In a circuit breaker, the handle's link closes the contact carrier through this latch. When the trip lever lets go, the latch must fold. It also shows red at ON.

Datum is the carrier's axis: x forward, y up, z from mid-plane, latched.

- **Pivot:** 2 mm pin in the carrier at (9.10, 3.22), up to z 6.5.
- **Link:** 1.6 mm wire at (7.99, -0.42), from the cover's side. It pushes 35 N upward along a line 1.05 from the pin, on the datum's side.
- **Catch:** the trip lever turns about the datum. Its edge, radius 7.04, z 2.5 to 4.7, holds the latch at (6.51, -2.80).
- **Swing:** 13° back, 52° on release. Carrier posts of 0.7 end radius stand 3.0 from the pin, at -31° and -150°, up to z 2.8.
- **Window:** 1.9 high, centred at y 5.1, z 2.5 to 5.1, seen with the carrier turned 10° up. The front wall is at x 14.9.
- **Cover wall:** z 7.6.
- **Trip lever's hub:** radius 2.9 about the datum. The trip spring lies round it, radius 3.1 to 3.5, on the latch's side from z 4.9 up.

2,000,000 a year.

A small force at the catch decides how easily the breaker trips, so I placed the nose first.

- **Nose:** it meets the catch 6.55 mm from the pin and carries only 35 x 1.05 / 6.55 = 5.6 N. The line from pin to nose is square to the line from nose to datum, so this force points at the lever's axis and doesn't turn the lever.
- **Material:** glass-filled PBT, injection moulded. It takes up little moisture, so the nose keeps its place. The mould parts at the plate's top edge, 0.4 mm above the catch. At the nose, which is lowered as below, the upper half must enter the cavity, so that flash stands up and not toward the catch.
- **Bearing:** the plate is 2.2 mm thick, but a boss lets 3.6 mm of the pin bear, at 35 / (2 x 3.6) = 4.9 MPa. The boss is closed and ends 0.2 mm below the cover's wall, so the latch can't leave its pin.
- **Peg:** 1.4 mm thick, under the plate and 3.0 from the pin, it meets the posts at both ends of the swing.
- **Trip spring:** the freed nose passes 9.65 - 6.55 = 3.1 mm from the datum, under the spring's lowest coil. At the plate's full height, z 5.1, it would run 0.2 mm deep into that coil, and the latch wouldn't fold freely. So the nose is lowered to z 4.6 wherever it is more than 5.5 mm from the pin. It clears the coil by 0.3 mm, or by 0.1 mm with the latch lifted against the cover's wall; 1.7 mm of its thickness still meets the catch.
- **Vane:** the red plate runs out to 13.8 mm from the datum and fills most of the window at ON.

The part in OpenSCAD (millimetres):

```openscad
// Latch. Red: its vane stands behind the window while the contacts are closed.

$fn = 96;

HALF = 8.9;
WALL = 1.3;
DRAFT = 0.6;
RUN = 0.1;  // play a side in the moulded bearings
FLOOR = HALF - WALL;
PIN_D = 2;
LATCH_PIN_L = 10;
LATCH_PIN_Z = -3.5;
LINK_ARM = 8;
LINK_ANGLE = -3;
LINK_D = 1.6;
RESET = 13;  // at OFF the link draws the latch so many degrees back from the catch: 1.4, of which play takes 0.8
LATCH_ARM = 3.8;  // the link pushes 1.1 beside the latch's pin: enough to turn it dry, and the catch takes a sixth of its force
LATCH_ANGLE = 73;
LINK_EYE = polar(LINK_ARM, LINK_ANGLE);
LATCH_PIN = polar(LATCH_ARM, LATCH_ANGLE, LINK_EYE);
NOSE_R = 6.55;
NOSE_TOP = 4.6;  // lower than the plate, so that the freed nose passes under the trip spring's lowest coil
NOSE_FROM = 5.5;  // the plate is lowered beyond this distance from the pin
CATCH_R = sqrt(pow(norm(LATCH_PIN), 2) - pow(NOSE_R, 2));
NOSE_ANGLE = bearing([0, 0], LATCH_PIN) - corner(norm(LATCH_PIN), CATCH_R, NOSE_R);
PEG_ARM = 3;  // a peg under the latch ends its swing between two posts of the carrier
PEG_ANGLE = -58;
PEG_R = 0.7;
LATCH_PEG = polar(PEG_ARM, PEG_ANGLE - RESET, LATCH_PIN);
LATCH_Z = [2.9, 5.1];
VANE = [13.8, 9, 23];

eps = 0.01;

function polar(radius, angle, about = [0, 0]) = about + radius * [cos(angle), sin(angle)];

function bearing(a, b) = atan2(b[1] - a[1], b[0] - a[0]);

// The angle between sides a and b of a triangle.
function corner(a, b, opposite) = acos((a * a + b * b - opposite * opposite) / (2 * a * b));

module disc(centre, radius) {
    translate(centre) circle(radius);
}

module plate() {
    polygon([
        LATCH_PIN,
        polar(CATCH_R + 0.25, NOSE_ANGLE + 14),
        polar(CATCH_R, NOSE_ANGLE),
        polar(CATCH_R + 1.8, NOSE_ANGLE + 1.8),
        polar(1, -30, LATCH_PEG),
        polar(VANE[0], VANE[1]),
        polar(VANE[0], VANE[2])
    ]);
    disc(LATCH_PIN, 2.1);
    disc(LINK_EYE, 1.7);
}

// The boss around the pin, narrowing by the draft.
module boss() {
    height = FLOOR - 0.2 - LATCH_Z[1];
    translate([LATCH_PIN[0], LATCH_PIN[1], LATCH_Z[1] - eps])
        cylinder(h = height + eps, r1 = 2.1, r2 = 2.1 - height * tan(DRAFT));
}

module latch() {
    difference() {
        union() {
            translate([0, 0, LATCH_Z[0]])
                linear_extrude(LATCH_Z[1] - LATCH_Z[0]) plate();
            translate([0, 0, 1.4])
                linear_extrude(LATCH_Z[0] - 1.4 + eps) disc(LATCH_PEG, PEG_R);
            boss();
        }
        translate([0, 0, LATCH_Z[0] - eps])
            linear_extrude(LATCH_PIN_Z + LATCH_PIN_L + RUN - LATCH_Z[0] + eps) {
                disc(LATCH_PIN, PIN_D / 2 + RUN);
                disc(LINK_EYE, LINK_D / 2 + RUN);
            }
        // Room for the trip spring above the nose.
        translate([0, 0, NOSE_TOP])
            linear_extrude(LATCH_Z[1] - NOSE_TOP + eps)
                difference() {
                    disc(LATCH_PIN, NOSE_R + 1);
                    disc(LATCH_PIN, NOSE_FROM);
                }
    }
}

latch();
```
